To free a valve drive for hand operation, a fitter's thumb presses a spring-loaded spindle down 6.5 mm and a quarter turn latches it there. The button works through a 5 mm steel plate, whose underside is height 0 and which is lowered over it at assembly: the plate has an 8.2 mm hole crossed by a 17.5 x 5 mm slot, and underneath two 90° tracks, 1.5 mm deep and reaching 8.5 mm from the axis, end in pockets 2 mm deep. The 4.95 mm spindle ends at 12 mm and pushes up with an estimated 5 N when pressed; below the plate a gear on the spindle and a neighbouring wheel, 5.8 mm from the axis, end at -4 mm, and a housing floor with a 17.5 mm hole ends at 7 mm. Conditions are -20 to 50 °C near grease, and 3,000 are made a year.

The button must push, turn and latch, yet stay captive. I mould it in PA6, tough enough for wings under about 5 N.

An 8 mm stem runs in the plate's hole, and its 5.15 mm socket takes the spindle, whose tip bears on the socket's end at 12 mm. A 10.4 mm collar under the plate keeps the button from coming out. When pressed, the collar passes the neighbouring wheel's teeth with 0.6 mm to spare.

Two wings, 14.5 mm across and 4 mm wide, reach up to 7.7 mm. Pressed 6.5 mm, their tops stand at 1.2 mm, so they turn in the 1.5 mm track with 0.3 mm of play. At the end the spring lifts them 0.8 mm into the pockets, whose 0.5 mm step stops them turning back. 

The thumb grip has the wings' outline, so the plate's slot passes over both. It still stands 10.5 mm above the housing floor when pressed.

The part in build123d (millimetres):

```python
"""Release button. z = 0 bears under the upper plate. Pressed and turned to the stop, the wings rise into that plate's pockets."""

from build123d import *

GAP = 42
PINION_Z = ((4, 18), (17, 27), (26, 33), (32, 38), (25, 33), (32, 38.5))
PIN_D = 5
RELEASE = 6.5
BUTTON_D = 8
BUTTON_SOCKET = 12
WINGS = (14.5, 4)
TRACK_DEPTH = 1.5


def revolved(points, axis=Axis.Z):
    with BuildPart() as part:
        with BuildSketch(Plane.XZ):
            Polygon(*points, align=None)
        revolve(axis=axis)
    return part.part


def ring(bore, outside, z0, z1):
    return revolved([(bore / 2, z0), (outside / 2, z0), (outside / 2, z1), (bore / 2, z1)])


def prism(outline, z0, z1, draft=0):
    with BuildPart() as part:
        with BuildSketch(Plane.XY.offset(z0)):
            add(outline)
        extrude(amount=z1 - z0, taper=draft)
    return part.part


def oblong(width, length, radius=0):
    with BuildSketch() as outline:
        Rectangle(width, length)
        if radius:
            fillet(outline.vertices(), radius)
    return outline.sketch


foot, top = PINION_Z[3][1] + 0.3 - GAP, 24
with BuildPart() as button:
    add(revolved([(0, foot), (5.2, foot), (5.2, 0), (BUTTON_D / 2, 0), (BUTTON_D / 2, BUTTON_SOCKET + 3), (0, BUTTON_SOCKET + 3)]))
    add(prism(oblong(*WINGS), RELEASE - 3, RELEASE + TRACK_DEPTH - 0.3))
    add(prism(oblong(*WINGS), BUTTON_SOCKET + 1, top))  # thumb grip
    add(ring(0, PIN_D + 0.15, foot, BUTTON_SOCKET), mode=Mode.SUBTRACT)

result = button.part
```
